- Worktop of a cryogenic robot station. Datum: centre of its top; (x, y) in mm.
- Frame below, round a cabinet with 230 V wiring: 1,050 x 680; M8 bushes at (500, −300), (500, 0), (500, 300), (−500, 150), (−500, 300).
- Nitrogen vessel, 80 kg with lid: four M8 studs at 45° on a 440 circle round (−147, 0), each with a weld flange 10 across and 1 deep under the vessel's floor; 12 mm pins at (−367, 0) and (73, 0); 12 mm tube at (−22, −230).
- Robot, 55 kg, 304 N m peak: M10 at (368 ± 102, 215 ± 102).
- Hinge: M8 at (−516, ±50). Rack: M8 at (210, −313), (330, −313). Plate store: M6 at (278, −80), (278, −124).
- Valve M16 (−458, −196); lifting eye M8 (−495, −322), for handling this plate alone; leads, 12 mm bundle (−455, 250).
- Accessories, M5: (484, −280), (480, −85), (484, 20), (500, 165), (492, 330).
- Frost and drips. 40 kg at most. 10 a year.

Nearly everything is screwed down from above, so the plate has to be thick enough to hold threads. At 15 mm an M10 thread can have one and a half diameters. In 6061 the plate weighs 1.08 x 0.71 x 0.015 x 2,700 = 31 kg; in steel it would be 90 kg, over the limit.

It measures 1,080 x 710 mm and overhangs the frame by 15 mm all round. Five countersunk M8 screws hold it, so their heads lie flush.

The vessel's pins locate it: one in a reamed 12 mm hole, the other in a slot along x, which takes up the error in their spacing. The studs only clamp, so their holes are 11 mm, which also lets their 10 mm weld flanges in.

The outline is laser cut. The slot and the chamfers, 0.4 mm on the edges and 1 mm at both ends of the leads' hole, are milled, the threads are tapped, and the plate is painted, with the threads and the pins' hole and slot masked.

Unsealed, the plate would let drips through to the 230 V wiring: the leads' 14 mm hole leaves 1 mm open round the bundle, the empty M5 holes go right through, and water can creep under the vessel to the tube's 18 mm hole. So at assembly, neutral-cure silicone sealant, which gives off no acid to corrode the metal, fills the leads' hole round and between the leads. It also runs round the vessel's foot, before the hinge is fitted and gets in the way. Each empty M5 hole gets an M5 x 10 set screw in sealant; an accessory's screw that takes its place goes in sealant too. Sharp edges would chafe the leads, hence the 1 mm chamfers on their hole.

The model, in CadQuery:

```python
"""Table plate."""

import cadquery as cq

CLEARANCE = {2.5: 2.9, 3: 3.4, 4: 4.5, 5: 5.5, 6: 6.6, 8: 9, 10: 11, 12: 13.5}
SUNK_HEAD = 2.24  # ISO 10642, in thread diameters
LEAD_IN = 0.4  # chamfer of seats and spigots
EDGE_BREAK = 0.4  # chamfer of the cut edges that a hand meets, on pieces too large to tumble
SLIP = 0.04  # play of a pin across its slot
TABLE_L = 1080
TABLE_W = 710
TABLE_T = 15
CABLE_HOLE = (-455, 250)
CABLE_EDGE = 1  # chamfer of the leads' hole, at both ends
TABLE_SCREWS = [(500, -300), (500, 0), (500, 300), (-500, 150), (-500, 300)]
TABLE_SPARES = [(484, -280), (480, -85), (484, 20), (500, 165), (492, 330)]
EYE_BOLT_AT, FILL_VALVE_AT = (-495, -322), (-458, -196)
DEWAR_X = -147
STUD_CIRCLE = 440
DEWAR_PIN = (12, 10)
DEWAR_PINS = [(-STUD_CIRCLE / 2, 0), (STUD_CIRCLE / 2, 0)]
CONDUIT_AT = (125, -230)
CREEP = 1
HINGE_X = -376
POST_FOOT = (-8, 22)
HINGE_FOOT_SCREW = 50
ARM_X, ARM_Y = 368, 215
PEDESTAL_SCREW = 102
RACK_X = 270
RACK_Y = -343
RACK_FOOT = 50
RACK_FOOT_SCREWS = (-60, 60)
HOTEL_X = 262
HOTEL_Y = -102
HOTEL_BASE_SCREWS = [(16, 22), (16, -22)]

HINGE_FOOT_X = sum(POST_FOOT) / 2
HINGE_FOOT_BOLTS = [(HINGE_FOOT_X, side * HINGE_FOOT_SCREW) for side in (-1, 1)]
RACK_BOLT_Y = RACK_Y + RACK_FOOT - 20
PEDESTAL_SCREWS = [(u * PEDESTAL_SCREW, v * PEDESTAL_SCREW) for u in (-1, 1) for v in (-1, 1)]

plate = (
    cq.Workplane("XY")
    .rect(TABLE_L, TABLE_W)
    .extrude(-TABLE_T)
    .edges("|Z")
    .fillet(3)
    .faces("|Z")
    .edges()
    .chamfer(EDGE_BREAK)
)

plate = (
    plate.faces(">Z")
    .workplane(origin=(0, 0, 0))
    .pushPoints(TABLE_SCREWS)
    .cskHole(CLEARANCE[8], SUNK_HEAD * 8, 90)
)

# A slot that points at the origin, with CREEP to spare at each end of the pin; here there is one, along x.
radial_slot = (
    cq.Sketch()
    .rect(DEWAR_PIN[0] + 2 * CREEP + SLIP, DEWAR_PIN[0] + SLIP)
    .vertices()
    .fillet(DEWAR_PIN[0] / 2)
)

plate = (
    plate.faces(">Z")
    .workplane(origin=(DEWAR_X, 0, 0))
    .polarArray(STUD_CIRCLE / 2, 45, 360, 4)
    .hole(11)
    .pushPoints(DEWAR_PINS[:1])
    .cskHole(DEWAR_PIN[0], DEWAR_PIN[0] + 2 * LEAD_IN, 90)
    .pushPoints(DEWAR_PINS[1:])
    .placeSketch(radial_slot)
    .cutBlind(-TABLE_T)
    .pushPoints([CONDUIT_AT])
    .hole(18)
)

plate = (
    plate.faces(">Z")
    .workplane(origin=(0, 0, 0))
    .pushPoints(TABLE_SPARES)
    .hole(5)
    .pushPoints([CABLE_HOLE])
    .hole(14)  # the lid valve's air, and the valves' leads; filled with sealant at assembly
    .edges("%CIRCLE")
    .filter(lambda e: abs(e.radius() - 7) < 0.01)
    .chamfer(CABLE_EDGE)
)

plate = (
    plate.faces(">Z")
    .workplane(origin=(0, 0, 0))
    .pushPoints([FILL_VALVE_AT])
    .hole(16)
    .pushPoints([(ARM_X + x, ARM_Y + y) for x, y in PEDESTAL_SCREWS])
    .hole(10)
    .pushPoints(
        [EYE_BOLT_AT]
        + [(DEWAR_X + HINGE_X + x, y) for x, y in HINGE_FOOT_BOLTS]
        + [(RACK_X + x, RACK_BOLT_Y) for x in RACK_FOOT_SCREWS]
    )
    .hole(8)
    .pushPoints([(HOTEL_X + x, HOTEL_Y + y) for x, y in HOTEL_BASE_SCREWS])
    .hole(6)
)

result = plate
```
